This part closes the fan end of a motor's frame, carries the rotor's rear bearing and is the fixed face of a brake, taking 10 Nm, and 380 N at radii of 32 to 44 mm. In millimetres outward from the frame's end, and degrees counter-clockwise from a lead tube seen from the fan, it centres in a 108 H7 bore, seats a 40 x 12 bearing and 1.5 spring washer from -2 to 11.5, clears a 33 hub from 18 and rubs at 22; it takes four M5 tie bolts on radius 62 (45 and every 90), three M5 studs (80, 200, 320) and three 5 pins (60, 180, 300) on 50, and the 6 tube on 49. A rubber band that keeps dirt out of the brake grips its 114 rim from 17.5 to 22. Air for the fins must pass inside a 141 mm guard, held by M4 screws at 6.5 mm and the bolts' angles, amid dust and splashes; 5,000 a year.

One piece has to be a bearing seat and a rubbing face, so I sand cast it in iron, which wears well against a lining, and machine the working surfaces.

- **Centre:** A spigot 0.02 mm over the 108 mm bore is tapped in. The 40 mm seat ends in a shoulder at 11.5 mm, which backs the spring washer. Beyond it a 36 mm eye clears the hub by 1.5 mm all round.
- **Pocket:** A ring-shaped pocket from the motor side leaves a web of 8 mm behind the rubbing face and at least 7 mm of wall round the bearing. Without it the casting would have one thick, slow-cooling mass.
- **Rim:** The iron outside the pocket takes studs and pins. A 5.8 mm hole grips the lead tube. The rim's outside is turned to 114 mm for the rubber band.
- **Lugs:** Four lugs, 12 mm long, take the tie bolts and guard screws. Between them the body stays within 59.3 mm radius, which leaves the air an 11 mm passage.

The model, in CadQuery:

```python
"""Brake shield."""

from math import radians, tan
import cadquery as cq

DRAFT = 1.5
STOCK = 2
REAR_BEARING = (17, 40, 12)
PITCH = {3: 0.5, 4: 0.7, 5: 0.8, 6: 1, 8: 1.25, 10: 1, 12: 1.75, 16: 1.5}  # by thread size; 10 and 16 are fine threads
SPIGOT_L = 4
TIE_R = 62
FRAME_BORE = 108
FIN_R = 70.5
REGISTER_FIT = 0.02
LUG_L, BRAKE_R, FACE_Z, REAR_SEAT, REAR_EYE, REAR_WEB, REAR_ROOM = 12, 57, 22, (-2, 11.5), 36, 14, (27, 43)
LEVER_ANGLE = 60
BRAKE_STUD_R = 50
LEAD_R = 49
SLEEVE_HOLE = 5.8
BRAKE_STUD_DEPTH = 10
GUIDE_D = 5
GUIDE_DEPTH = 10
GUARD_SCREW_Z = 6.5


def turned(*points):
    """A solid of revolution about Z through (radius, z) corners."""
    return cq.Workplane("XZ").polyline(points).close().revolve(360, (0, 0, 0), (0, 1, 0))


def tap_depths(grip, d):
    """Thread and hole for a screw that enters by grip."""
    return grip + 1.5 * PITCH[d], grip + 3.5 * PITCH[d]


def tapped(d, grip):
    """A blind tapped hole down from z = 0, ending in the drill's point."""
    (thread, hole), core = tap_depths(grip, d), (d - PITCH[d]) / 2
    return turned((0, 0), (d / 2, 0), (d / 2, -thread), (core, -thread), (core, -hole), (0, -hole - core * tan(radians(20))))


def drilled_blind(d, depth):
    """A plain hole down from z = 0, ending in the drill's point."""
    return turned((0, 0), (d / 2, 0), (d / 2, -depth), (0, -depth - d / 2 * tan(radians(20))))


def around(tool, radius, count, start, z):
    """Copies of a tool on a circle at height z."""
    solid = tool.val()
    return (
        cq.Workplane("XY", origin=(0, 0, z))
        .polarArray(radius, start, 360, count)
        .eachpoint(lambda loc: solid.moved(loc), useLocalCoordinates=True)
    )


STUD_START = LEVER_ANGLE + 20  # the first stud, 20 degrees past the brake's hand lever; the first pin is in line with the lever


def brake_lug():
    """One drafted lug along +X, with its guard screw hole."""
    inside, reach = BRAKE_R - 6, FIN_R + STOCK + 0.5
    top = 15 / 2
    bottom = top - LUG_L * tan(radians(DRAFT))
    return (
        cq.Workplane("YZ", origin=(inside, 0, 0))
        .polyline([(-bottom, 0), (bottom, 0), (top, LUG_L), (-top, LUG_L)])
        .close()
        .extrude(reach - inside)
        .intersect(cq.Workplane("XY").circle(FIN_R - 0.1).extrude(LUG_L))
        .cut(cq.Workplane("YZ", origin=(TIE_R, 0, GUARD_SCREW_Z)).circle(4 / 2).extrude(FIN_R - TIE_R))
    )


(r0, r1), front, register, seat = REAR_ROOM, -SPIGOT_L, (FRAME_BORE + REGISTER_FIT) / 2, REAR_BEARING[1] / 2
body = turned(
    (seat + 0.5, front), (r0, front), (r0 + 1, REAR_WEB), (r1 - 1, REAR_WEB), (r1, front),
    (register - 0.5, front), (register, front + 0.5), (register, 0),
    (BRAKE_R + STOCK, 0), (BRAKE_R + STOCK + 0.3, LUG_L), (BRAKE_R, LUG_L), (BRAKE_R, FACE_Z),
    (REAR_EYE / 2, FACE_Z), (REAR_EYE / 2, REAR_SEAT[1]), (seat, REAR_SEAT[1]), (seat, front + 0.5),
)
# the two corners at the bottom of the annular room
body = body.edges(
    cq.selectors.BoxSelector((-r1 - 1, -r1 - 1, REAR_WEB - 0.1), (r1 + 1, r1 + 1, REAR_WEB + 0.1), boundingbox=True)
).fillet(3)

lug = brake_lug()
for k in range(4):
    body = body.union(lug.rotate((0, 0, 0), (0, 0, 1), 45 + 90 * k))

body = (
    body
    .cut(cq.Workplane("XY").polarArray(TIE_R, 45, 360, 4).circle(5.5 / 2).extrude(LUG_L))
    .cut(around(tapped(5, BRAKE_STUD_DEPTH), BRAKE_STUD_R, 3, STUD_START, FACE_Z))
    .cut(around(drilled_blind(GUIDE_D, GUIDE_DEPTH + 2), BRAKE_STUD_R, 3, STUD_START - 20, FACE_Z))
    # for the lead tube
    .cut(cq.Workplane("XY", origin=(LEAD_R, 0, front)).circle(SLEEVE_HOLE / 2).extrude(FACE_Z - front))
)

result = body
```
